On the tilting joint of a hanging welding gun, a fixed 25 mm shaft stands out of a flat steel pad and carries a ball bearing of 25 × 47 × 12 mm. This part holds the bearing's near face 15 mm from the pad. It may touch only the inner ring, out to 32 mm diameter, because a seal and the turning outer ring lie beyond. The hanger's eye turns with that outer ring; its near face is 14 mm from the pad. A screw at the shaft's end clamps the whole stack with up to 25 kN. Workshop air, 200 a year.

This is a distance ring under clamp load, so length and square faces matter and little else does. I turn it from free-cutting steel bar and zinc plate it against damp.

It is 15 mm long with a 25.1 mm bore that slides on the shaft. Most of it is 36 mm across, which gives the pad a broad, steady foot. The last 4 mm must shrink, since a 36 mm face would rub the seal. A short cone brings it down to 31 mm, and the final 1.5 mm runs straight, so the nose reaches 1 mm into the eye and meets only the inner ring.

The nose is the most loaded face. Between 31 mm and the chamfered bore it has 236 mm², so 25 kN gives 106 MPa, which the steel carries easily. The 0.3 mm chamfers in the bore help it onto the shaft.

The model, in build123d:

```python
"""Stub spacer."""

from math import radians, tan
from build123d import *

MOUNT_Y = -173
MOUNT_T = 20
BRACKET_T = 5
BRACKET_Y = MOUNT_Y - MOUNT_T - BRACKET_T
STUB_PAD_WEB = 19
STUB_D = 25
HANGER_Y = -245
EYE_W = 28
SPACER_L = BRACKET_Y - STUB_PAD_WEB - HANGER_Y - EYE_W / 2 + 1
STUB_SPACER = [(0, STUB_D + 0.1, 0.3), (0, 36, 0.3), (SPACER_L - 4, 36), (SPACER_L - 1.5, 31), (SPACER_L, 31), (SPACER_L, STUB_D + 0.1, 0.3)]


def outline(points, plane=Plane.XY):
    with BuildSketch(plane) as sketch:
        Polygon(*[p[:2] for p in points], align=None)
        for u, v, *radius in points:
            if radius and radius[0]:
                fillet(sketch.vertices().sort_by_distance((u, v, 0))[0], radius[0])
    return sketch.sketch


def chamfered(section):
    """The corners (place, radius) of a turned piece's half section."""
    plain, corners = [Vector(x, d / 2) for x, d, *_ in section], []
    for k, (_, _, *edge) in enumerate(section):
        here = plain[k]
        ends = [here + (plain[n] - here).normalized() * edge[0] for n in (k - 1, (k + 1) % len(plain))] if edge else [here]
        corners += [(p.X, p.Y) for p in ends]
    return corners


def spin(section, mode=Mode.ADD):
    revolve(outline(chamfered(section)), Axis.X, mode=mode)


def rod(at, way, d, length, mode=Mode.ADD):
    with Locations(Plane(at, z_dir=way)):
        Cylinder(d / 2, length, align=(Align.CENTER, Align.CENTER, Align.MIN), mode=mode)


def cone(at, way, d, length):
    with Locations(Plane(at, z_dir=way)):
        Cone(d / 2, 0, length, align=(Align.CENTER, Align.CENTER, Align.MIN), mode=Mode.SUBTRACT)


def drill(holes):
    for hole in holes:
        rod(hole.at, hole.way, hole.d, hole.depth, Mode.SUBTRACT)
        if hole.blind:
            cone(Vector(hole.at) + Vector(hole.way) * hole.depth, hole.way, hole.d, hole.d / 2 / tan(radians(hole.point / 2)))
        if hole.thread:
            rod(hole.at, hole.way, hole.thread[0], hole.thread[2], Mode.SUBTRACT)
        if hole.sink:
            rod(hole.at, hole.way, *hole.sink, Mode.SUBTRACT)
        if hole.mouth:
            cone(hole.at, hole.way, hole.mouth, hole.mouth / 2)


section = STUB_SPACER
holes = ()

with BuildPart() as piece:
    spin(section)
    drill(holes)

result = piece.part
```
